The same motorised joint serves all three axes of a camera gimbal; design its rotating outer part. Quantity: 600 a year.

Datum: the joint's mounting face, z along the axis. The fixed base is 37.4 mm across and 3.5 mm thick, with a driver board above it to z = 4.8. The magnet ring, 37.96 mm outside with its own back iron, sits from z = 6.8 to 15 and runs 0.3 mm off the stator. An encoder ring, 38 mm, lies at z = 5.8. The hollow shaft has an 8.03 mm press seat from z = 15 to 18.5. The driven link bolts on at z = 18.5 with four M2 at 45° on a 14 mm circle.

Travel ends on two 2 mm pins, which stand out of the base's rim to 40 mm diameter at z = 1.75. From mid travel they lie at ±172.8°, ±67.8° or ±112.8°, and must stop the joint at ±153°, ±48° and ±93°. Peak torque: 0.14 N m. Neighbours allow 41 mm across.

The air gap is only 0.3 mm, so the magnets must run true to the shaft. I turn the bell from 6061 and cut the 38 mm magnet seat and the 8 mm shaft bore in one chucking. The magnets bring their own back iron, so the bell can be light.

It is 40 mm across, which leaves a 1 mm wall. The end is 3.5 mm thick: a full-length press seat for the shaft, and thread for the four M2.

In all three cases the pins stand 19.8° beyond the end of travel. An 11 mm wide tab at 38 mm diameter, plus the pin's own radius, takes up just that angle. So the skirt is milled back to z = 4 except for this one tab, which runs down to z = 0.4 beside the base's rim. One bell then fits every axis, and only the pins' places differ.

The part in FreeCAD (millimetres):

```python
"""Joint bell."""

import math
import FreeCAD as App
import Part
from FreeCAD import Vector

JOINT_D = 40
JOINT_H = 18.5
JOINT_BASE_T = 3.5
JOINT_TOP_T = 3.5
BELL_BORE = 38
JOINT_SHAFT_D = 8
OUTPUT_SCREW_R = 7
STOP_TAB_W = 11


def turned(*profiles):
    """A half section from profiles of (diameter, z)."""
    points = [Vector(d / 2, 0, z) for profile in profiles for d, z in profile]
    return Part.Face(Part.makePolygon(points + points[:1]))


def drill(shape, places, d, depth):
    """Holes that go in along -z from each place."""
    return shape.cut([Part.makeCylinder(d / 2, depth, p, Vector(0, 0, -1)) for p in places])


def circle_of(r, count, z=0, start=0):
    angles = [math.radians(start + 360 * k / count) for k in range(count)]
    return [Vector(r * math.cos(a), r * math.sin(a), z) for a in angles]


def output_holes(z):
    return circle_of(OUTPUT_SCREW_R, 4, z, 45)


BELL_FLOOR = JOINT_H - JOINT_TOP_T
SKIRT = JOINT_BASE_T + 0.5
TAB_END = 0.4
BELL_OUT = [(JOINT_D, TAB_END), (JOINT_D, JOINT_H - 0.6), (JOINT_D - 1.2, JOINT_H)]
BELL_IN = [(JOINT_SHAFT_D, JOINT_H), (JOINT_SHAFT_D, BELL_FLOOR), (BELL_BORE, BELL_FLOOR), (BELL_BORE, TAB_END)]


def stop_tab():
    return Part.makeBox(STOP_TAB_W, 6, SKIRT, Vector(-STOP_TAB_W / 2, BELL_BORE / 2 - 3, 0))


def make_joint_bell():  # a tab of its skirt runs between the base's two stop pins
    skirt = Part.makeCylinder(JOINT_D, SKIRT).cut(stop_tab())
    bell = turned(BELL_OUT, BELL_IN).revolve(Vector(0, 0, 0), Vector(0, 0, 1), 360)
    bell = bell.cut(skirt)
    bell = drill(bell, output_holes(JOINT_H), 2, JOINT_TOP_T)
    return bell.removeSplitter()


result = make_joint_bell()
Part.show(result)
```
